Enclosure that keeps thermal oil off 208 V gear; 200 a year. Datum: cabinet middle (x, right positive), door-seal plane (y, rearward), lower rail's top (z). In mm:

- Posts: x ±275. Upper rail's underside: z 610. M6 bolts through both rails: x ±200, y 103.
- Door: foam seal 8 thick; displays reach y 23. Its lock's cam, 2 thick at y 13 to 15, swings left to x −270, z 286 to 320 where it passes the wall.
- Gear: plate 470 x 570, 120.3 deep with spacers and devices; 100 W, hottest at left, z 90.
- Fan, 58 m3/h, blowing in from the right: outer wall x 242, centre y 100, z 499, M4 on an 82.5 square, bore 86, hub 48. No finger may reach it.
- Floor entries: M32 at x 205 and −235, M16 at x −90, all y 60; two 112 x 36 cable plates at x −2 and 120, y 65.
- Right wall: fan's cable gland M16 at y 74, z 426; loom bracket's M5 studs at y 14, z 243 and 275.
- Left wall: door switch's M4 screws at y 15 and 35, z 551; M5 studs for cable ties at y 60, z 164, 334 and 504.
- Roof: M5 studs for looms at x 150, y 50, and at x 30 and −160, y 60.

Depth comes first. Displays take 23 mm, the gear 120.3 mm and the back wall 1.2 mm: 144.5 mm. I make the box 150 mm deep, which leaves 5.5 mm between displays and devices.

It is one sheet of 1.2 mm stainless 304, cut by laser and folded into an open-fronted tray, 504 mm wide and 607 mm high. The free edges form the rim that sinks into the door's foam. Walls only as long as their bends would miss each other by 1.7 mm at all four corners, over the whole depth, and oil could run in. So each wall runs on 1.2 mm past its bend at both ends, where the edges meet, and the corners are welded shut over their full depth. A bead closes the small notch that the bends leave at each back corner. The 3 mm left under the upper rail lets the box slide in and is shimmed at the bolts.

Ten slots of 70 x 6 mm in the right wall let the fan's air in and guard its blades. Ten more at the lower left let it out past the hottest devices, so the air crosses the whole box. Each set opens about 41 cm2, which 58 m3/h passes at 3.9 m/s on the left. On the right only what lies between the fan's hub and its bore counts, about 24 cm2, and the speed there is 6.6 m/s. That costs the fan some flow, but even half of it would warm by only about 10 K on 100 W.

A 4 mm wide slot in the left wall takes the lock's cam, so the box itself is the keeper. The cam's upper edge comes to rest at z 320. If the slot ended there, a door hung slightly high would stop the cam short of its full turn, so the slot runs up to z 322.

The model, in build123d:

```python
"""Electrical box. Its back lies on z = 0 and its middle on x = y = 0; x runs to the cabinet's left, y up.
Places such as ENTRY_Y and BOX_FAN_Z count from the cabinet's middle and the floor: the brief's y 0 is -343 here, and its z 0 is 1096."""

import math
from build123d import *

def corners(w, h, about=(0, 0)):
    return [(about[0] + i * w / 2, about[1] + j * h / 2) for j in (-1, 1) for i in (-1, 1)]


WIDTH, DEPTH, HEIGHT = 650, 700, 1750
FRONT_Y = -DEPTH / 2
CAP_H = 14
POST = 50
BAY_W = WIDTH - 2 * POST
RAIL = 30
CLEAR = {3: 3.4, 4: 4.5, 5: 5.5, 6: 6.6, 8: 9}  # clearance holes, ISO 273 medium
CLINCH = {4: (5.4, 7.9, 2), 6: (8.7, 11, 4)}  # self-clinching nuts: hole, body and height
CIRCUIT_X = (-BAY_W / 4, BAY_W / 4)
LINE_U = 62.5  # the rails are drilled this far to each side of CIRCUIT_X
RAIL_HOLES_X = [x + u for x in CIRCUIT_X for u in (-LINE_U, LINE_U)]
OUTER_HOLES_X = (RAIL_HOLES_X[0], RAIL_HOLES_X[-1])
MID_Z = 1096
TOP_Z = HEIGHT - CAP_H
BOX_RAIL_Y = -240
SKIN_T = 1.2
VENT = (70, 6)
DOOR_Z = 1085
DOOR_H = 646
DOOR_MID = DOOR_Z + DOOR_H / 2
LOCK_L = 20
CAM_T = 2
BOX_X, BOX_W, BOX_DEEP, BOX_RIM_Y = -10, 504, 150, -343
BOX_PLAY = 3  # under the top rails, shimmed at the bolts
BOX_H = TOP_Z - RAIL - MID_Z - BOX_PLAY
BOX_Z, BOX_BACK_Y = MID_Z + BOX_H / 2, BOX_RIM_Y + BOX_DEEP
ENTRY_Y, MAINS_ENTRY_X, DATA_ENTRY_X, BOND_ENTRY_X = -283, 205, -235, -90  # glands in the floor
LARGE_THREAD = (32, 1.5)
GLAND_PLAY = 0.3
ENTRY_CUT = (112, 36)
ENTRY_PLATES_X, ENTRY_PLATE_Y = (-2, 120), -278
TERMINAL_ROW = -215
BOX_FAN_Y = -243
BOX_FAN_Z = 1595
BOX_FAN_HOLES = 82.5
FAN_TABS_X = -26
FAN_LEADS_AT = (BOX_FAN_Y + FAN_TABS_X, 1522)
AIR_SLOTS, AIR_SLOT_PITCH = 10, 8  # in each side: they guard the fan, and let its air out beside the relays' heat sinks
INTERLOCK_Y = -318
INTERLOCK_Z = 1680
INTERLOCK_SCREWS = [(-10, -33), (10, -33)]
LOOM_SEAT_Y = -314
LOOM_STUDS = [(15, -16), (15, 16)]
BOX_CLIP_AT = (200, LOOM_SEAT_Y, 1355)
ROOF_STUD_AT = (150, -293)
ROOF_TIES_X = (30, -160)
WALL_TIES_Z = (1600, 1430, 1260)
DROP_THREAD = (16, 1.5)
UP, DOWN, LEFT, RIGHT, FRONT, REAR = (0, 0, 1), (0, 0, -1), (-1, 0, 0), (1, 0, 0), (0, -1, 0), (0, 1, 0)
LOW = (Align.CENTER, Align.CENTER, Align.MIN)


def facing(at, way, x=None):
    """A place whose z points along way; y is up unless x is given."""
    return Plane(at, x_dir=x or (RIGHT if way in (UP, DOWN) else Vector(UP).cross(Vector(way))), z_dir=way).location


def drill(d, spots, way, depth):
    with Locations(*[facing(at, way) for at in spots]):
        Cylinder(d / 2, depth, align=LOW, mode=Mode.SUBTRACT)


def block(xs, ys, zs, mode=Mode.ADD):
    with Locations(tuple(sum(span) / 2 for span in (xs, ys, zs))):
        Box(*(abs(b - a) for a, b in (xs, ys, zs)), mode=mode)


def rounded_path(points, radii):
    """Straights and arcs through the corners."""
    points, edges = [Vector(p) for p in points], []
    start = points[0]
    for a, corner, b, r in zip(points, points[1:], points[2:], radii):
        back, on = (a - corner).normalized(), (b - corner).normalized()
        half = math.radians(back.get_angle(on)) / 2
        enter, leave = corner + back * (r / math.tan(half)), corner + on * (r / math.tan(half))
        edges += [Edge.make_line(start, enter), Edge.make_three_point_arc(enter, corner + (back + on).normalized() * (r / math.sin(half) - r), leave)]
        start = leave
    return edges + [Edge.make_line(start, points[-1])]


def bent_section(points, t, r):
    """Sheet of thickness t to the left of the line through the points, bent at an inside radius r."""
    points = [Vector(p) for p in points]
    ways = [(b - a).normalized() for a, b in zip(points, points[1:])]
    lefts = [Vector(-w.Y, w.X) for w in ways]
    far = [p + (a + b) * (t / (1 + a.dot(b))) for p, a, b in zip(points, lefts[:1] + lefts, lefts + lefts[-1:])]
    outside = [a.cross(b).Z > 0 for a, b in zip(ways, ways[1:])]
    ends = [Edge.make_line(points[k], far[k]) for k in (0, -1)]
    return Face(Wire(rounded_path(points, [r + t * o for o in outside]) + rounded_path(far, [r + t * (not o) for o in outside]) + ends))


def fold(plane, points, t, width):
    """A folded strip whose section lies in the plane, with an inside radius of one thickness."""
    extrude(plane * bent_section(points, t, t), amount=width / 2, both=True)


def tray(w, h, deep, t, lip=0):
    """A sheet with its outer face on z = 0 and four flanges toward -z, notched at the corners; lip turns the two sides out again."""
    across = [(w / 2, -deep), (w / 2, 0), (-w / 2, 0), (-w / 2, -deep)]
    if lip:
        across = [(w / 2 + lip, t - deep), (w / 2, t - deep), *across[1:3], (-w / 2, t - deep), (-w / 2 - lip, t - deep)]
    fold(Plane.XZ, across, t, h - 4 * t)
    fold(Plane.YZ, [(h / 2, -deep), (h / 2, 0), (-h / 2, 0), (-h / 2, -deep)], t, w - 4 * t)


with BuildPart() as box:
    tray(BOX_W, BOX_H, BOX_DEEP, SKIN_T)
    with BuildSketch(Plane.XY.offset(-BOX_DEEP)):  # the walls run on until their edges meet, and are welded there
        RectangleRounded(BOX_W, BOX_H, SKIN_T)
        Rectangle(BOX_W - 2 * SKIN_T, BOX_H - 2 * SKIN_T, mode=Mode.SUBTRACT)
    extrude(amount=BOX_DEEP - 2 * SKIN_T)
    with Locations(*[(x, y, -2 * SKIN_T) for x, y in corners(BOX_W - 4 * SKIN_T, BOX_H - 4 * SKIN_T)]):  # weld beads close the notches between the bends
        Box(3.2, 3.2, 3.2)
    drill(CLEAR[6], [(BOX_X - x, -BOX_H / 2, BOX_RAIL_Y - BOX_BACK_Y) for x in OUTER_HOLES_X], REAR, BOX_H)
    for (d, _), xs in ((LARGE_THREAD, (MAINS_ENTRY_X, DATA_ENTRY_X)), (DROP_THREAD, (BOND_ENTRY_X,))):  # cable glands M32 and M16
        drill(d + GLAND_PLAY, [(BOX_X - x, 0, ENTRY_Y - BOX_BACK_Y) for x in xs], FRONT, BOX_H)
    with BuildSketch(Plane.XZ), Locations(*[(BOX_X - x, ENTRY_PLATE_Y - BOX_BACK_Y) for x in ENTRY_PLATES_X]):
        RectangleRounded(*ENTRY_CUT, 2)
    extrude(amount=BOX_H, mode=Mode.SUBTRACT)
    keeper = FRONT_Y + LOCK_L - BOX_BACK_Y
    block((0, BOX_W), (DOOR_MID - BOX_Z - 30, DOOR_MID - BOX_Z + 10), (keeper, keeper + CAM_T + 2), Mode.SUBTRACT)  # the lock's cam turns into this slot, with 2 to spare above
    fan = (BOX_FAN_Z - BOX_Z, BOX_FAN_Y - BOX_BACK_Y)
    for side, at in ((-1, fan), (1, (TERMINAL_ROW, fan[1]))):
        with BuildSketch(Plane.YZ):
            with Locations(at), GridLocations(1, AIR_SLOT_PITCH, 1, AIR_SLOTS):
                SlotOverall(*VENT)
        extrude(amount=side * BOX_W, mode=Mode.SUBTRACT)
    drill(CLINCH[4][0], [(0, *at) for at in corners(BOX_FAN_HOLES, BOX_FAN_HOLES, fan)], LEFT, BOX_W)
    drill(DROP_THREAD[0] + GLAND_PLAY, [(0, FAN_LEADS_AT[1] - BOX_Z, FAN_LEADS_AT[0] - BOX_BACK_Y)], LEFT, BOX_W)
    drill(5, [(0, BOX_CLIP_AT[2] + z - BOX_Z, LOOM_SEAT_Y - y - BOX_BACK_Y) for y, z in LOOM_STUDS], LEFT, BOX_W)  # flush-head studs
    drill(5, [(0, z - BOX_Z, ENTRY_Y - BOX_BACK_Y) for z in WALL_TIES_Z], RIGHT, BOX_W)
    drill(5, [(BOX_X - x, 0, y - BOX_BACK_Y) for x, y in [ROOF_STUD_AT] + [(x, ENTRY_Y) for x in ROOF_TIES_X]], REAR, BOX_H)
    drill(CLINCH[4][0], [(0, INTERLOCK_Z + y - BOX_Z, INTERLOCK_Y + x - BOX_BACK_Y) for x, y in INTERLOCK_SCREWS], RIGHT, BOX_W)

result = box.part
```
